Service staff need to reach the screws on a cleaning robot's right flank, and customers shouldn't see them. This cover must pull off and push on by hand.

Positions are given from the drive axle (ahead or behind) and from the floor.
- Flank: flat, leaning in by 4.4 degrees, turning into the back with a corner of 120 mm radius. The shell under the cover ends 40 behind at the foot and 16 behind at the top. From there to the rear cover the robot is open, which gives the sensors their room. The rear cover starts about 100 mm in from the flank.
- Screw heads, 2.2 mm proud: 26 ahead, at heights 260, 400 and 550. Three more are sunk below the surface: 46 ahead/618, 22 ahead/618 and 34 ahead/581.
- Rubber grommets in the flank, bore 5.4 mm: 6 behind/590, 130 ahead/480, 10 behind/380, 20 behind/205.
- A plate with two ultrasonic sensors, 88 × 54 mm with 16 mm corners, sits flush in the cover, centred 68 behind/258. It is bent to follow the corner, which begins about 43 behind at that height. Its sockets need 64 × 32 mm behind it.
- Keep clear of a charging flap, 88 to 160 ahead, heights 231 to 283.
- Splashes and knocks from trolleys. 4,000 a year.

I mould the panel in ABS, which takes colour well, with a 3 mm wall. Its outer face stands 7 mm off the flank. That leaves 4 mm behind it, enough for screw heads that stand 2.2 mm proud.

Four pegs, 6.4 mm thick, push into the 5.4 mm grommets. The rubber grips them, a pull frees them, and nothing can snap off as a hook would. The pegs are hollow, so the outer face doesn't sink in over them, and their tips are tapered to find the holes.

The panel wraps 100 mm round the rear corner up to the rear cover. Its front edge runs back toward the foot and so passes behind the charging flap. The rim is about 2.5 mm high and then rises over some 12 mm to the full 7, so that a passing trolley slides off. Round the rear corner, the top and foot edges stand the full 7 mm.

The sensor plate lies in a seat 1.6 mm deep, round an opening for its sockets. The seat's walls open outward by 1 degree for the mould, so it is larger than 88 × 54 mm by 0.4 mm a side at its rear end and by 0.8 mm at its front end.

The part in FreeCAD (millimetres):

```python
"""Right panel."""

import math
import FreeCAD as App
import Part
from FreeCAD import Vector

WALL = 3
BODY_Z0, BODY_Z1 = 222, 638
BODY_APEX, BODY_FLANK, BODY_REAR = -364, 256, 168
FRONT_LEAN, FLANK_LEAN, REAR_LEAN = 6.4, 4.4, 3.6
FRONT_SWEEP, FLANK_SWEEP = 10, 1.4
FRONT_R, CORNER_R0, CORNER_R1, REAR_R = 880, 90, 76, 120
SHELL_FOOT = 157
PANEL_PEGS = [(6, 590), (-130, 480), (10, 380), (20, 205)]
PEG_D = 6.4
PANEL_PROUD, PANEL_WRAP, PANEL_BEVEL = 7, 100, 13
PANEL_EDGE = [(-108, 638, 38), (-192, 478, 60), (12, SHELL_FOOT, 48), (260, SHELL_FOOT), (260, 620), (88, 620, 10), (74, 638, 10)]
SONAR_Z = 255
SONAR_PITCH = 32
SONAR_PLATE = (88, 54, 16)
SONAR_PANEL_Y = 68
SEAT = 1.6  # depth of the sensor plate's seat


def tan(angle):
    return math.tan(math.radians(angle))


def offset(plane, distance):
    return plane * App.Placement(Vector(0, 0, distance), App.Rotation())


def rect(w, h, r=0):
    return [(-w / 2, -h / 2, r), (w / 2, -h / 2, r), (w / 2, h / 2, r), (-w / 2, h / 2, r)]


def both(half):
    """A symmetric outline from the corners of its +x half."""
    return [*half, *((-c[0], *c[1:]) for c in reversed(half) if c[0])]


def outline(corners, grow=0, plane=App.Placement()):
    """A closed wire through corners (x, y) or (x, y, radius), moved outward by grow."""
    points = [Vector(c[0], c[1], 0) for c in corners]
    following = points[1:] + points[:1]
    hand = math.copysign(1, sum(a.cross(b).z for a, b in zip(points, following)))
    ways = [(b - a).normalize() for a, b in zip(points, following)]
    bends = []
    for k, corner in enumerate(corners):
        a, b = ways[k - 1], ways[k]
        turn = math.atan2(a.cross(b).z, a.dot(b))
        tip = points[k] + Vector(a.y + b.y, -a.x - b.x, 0) * (hand * grow / (1 + a.dot(b)))
        r = max(corner[2] + grow * math.copysign(1, turn * hand), 0.2) if len(corner) > 2 and corner[2] else 0
        leg = r * math.tan(abs(turn) / 2)
        middle = tip + (b - a).normalize() * (r / math.cos(turn / 2) - r) if r else None
        bends.append((tip - a * leg, middle, tip + b * leg))
    edges = []
    for (start, middle, end), (onward, _, _) in zip(bends, bends[1:] + bends[:1]):
        if middle is not None:
            edges.append(Part.Arc(plane.multVec(start), plane.multVec(middle), plane.multVec(end)).toShape())
        if (onward - end).Length > 1e-5:
            edges.append(Part.LineSegment(plane.multVec(end), plane.multVec(onward)).toShape())
    return Part.Wire(edges)


def stack(corners, levels, plane):
    """A ruled loft of one outline through levels (height, grow)."""
    return Part.makeLoft([outline(corners, grow, offset(plane, z)) for z, grow in levels], True, True)


def slab(corners, z0, z1, plane, draft, grow=0):
    """A block from z0 to z1 that narrows by its draft."""
    return stack(corners, [(z0, grow), (z1, grow - abs(z1 - z0) * tan(draft))], plane)


def cone(r0, r1, z0, z1, plane):
    """A cone along the plane's normal, from radius r0 at z0 to r1 at z1."""
    return Part.makeCone(r0, r1, z1 - z0, plane.multVec(Vector(0, 0, z0)), plane.Rotation.multVec(Vector(0, 0, 1)))


def body_plan(z):
    rise = z - BODY_Z0
    apex, half, rear = BODY_APEX + rise * tan(FRONT_LEAN), BODY_FLANK - rise * tan(FLANK_LEAN), BODY_REAR - rise * tan(REAR_LEAN)
    x = (half + apex * tan(FLANK_SWEEP)) / (1 - tan(FRONT_SWEEP) * tan(FLANK_SWEEP))
    corner = CORNER_R0 + (CORNER_R1 - CORNER_R0) * rise / (BODY_Z1 - BODY_Z0)
    return both([(0, apex, FRONT_R - rise * tan(FRONT_LEAN)), (x, apex + x * tan(FRONT_SWEEP), corner), (half + rear * tan(FLANK_SWEEP), rear, REAR_R)])


def body(grow=0, z0=140, z1=680):
    """The tapered upper body, from which shell, panels and rear cover are cut."""
    return Part.makeLoft([outline(body_plan(z), grow, offset(App.Placement(), z)) for z in (z0, z1)], True, True)


def flank(s, y=0, z=BODY_Z0, out=0):
    """The plane of the left (1) or right (-1) flank at y and z."""
    x = BODY_FLANK - (z - BODY_Z0) * tan(FLANK_LEAN) + y * tan(FLANK_SWEEP)
    normal = Vector(s, -tan(FLANK_SWEEP), tan(FLANK_LEAN)).normalize()
    level = Vector(0, 0, 1).cross(normal).normalize()
    return offset(App.Placement(Vector(s * x, y, z), App.Rotation(level, normal.cross(level), normal, "ZXY")), out)


PANEL_SONAR = flank(-1, SONAR_PANEL_Y, SONAR_Z + 3, PANEL_PROUD)
PANEL_OUTLINE = [(y, (z - BODY_Z0) / math.cos(math.radians(FLANK_LEAN)), *r) for y, z, *r in PANEL_EDGE]
SONAR_PORT = rect(SONAR_PITCH + 32, 32, 15)


def make_left_panel():
    plane, edge = flank(1), PANEL_OUTLINE
    panel = stack(edge, [(-PANEL_WRAP, 1), (2.5, 0), (PANEL_PROUD + 1, -PANEL_BEVEL - 2)], plane)
    panel = panel.common(body(PANEL_PROUD))
    hollow = stack(edge, [(-PANEL_WRAP - 2, -1.8), (0, -2.8), (PANEL_PROUD - 2, -PANEL_BEVEL - 3)], plane)
    panel = panel.cut(hollow.common(body(PANEL_PROUD - WALL, 135, 685)))
    panel = panel.cut(body(0.3, 130, 690))
    for y, z in PANEL_PEGS:
        seat = flank(1, y, z)
        peg = cone(PEG_D / 2 - 0.8, PEG_D / 2 - 0.1, -8, -6.5, seat).fuse(
            cone(PEG_D / 2 - 0.1, PEG_D / 2 + 0.1, -6.5, PANEL_PROUD - 2, seat))
        panel = panel.fuse(peg).removeSplitter()
        depth = PANEL_PROUD - 2.5 + 8
        panel = panel.cut(cone(3.4 / 2, 3.4 / 2 - depth * tan(0.7), -8, PANEL_PROUD - 2.5, seat))
    return panel


panel = make_left_panel().mirror(Vector(0, 0, 0), Vector(1, 0, 0))
panel = panel.cut(slab(rect(*SONAR_PLATE), -28, 3, PANEL_SONAR, -1, 0.3).cut(body(PANEL_PROUD - SEAT)))
panel = panel.cut(slab(SONAR_PORT, -25, 3, PANEL_SONAR, -1))

result = panel
Part.show(result)
```
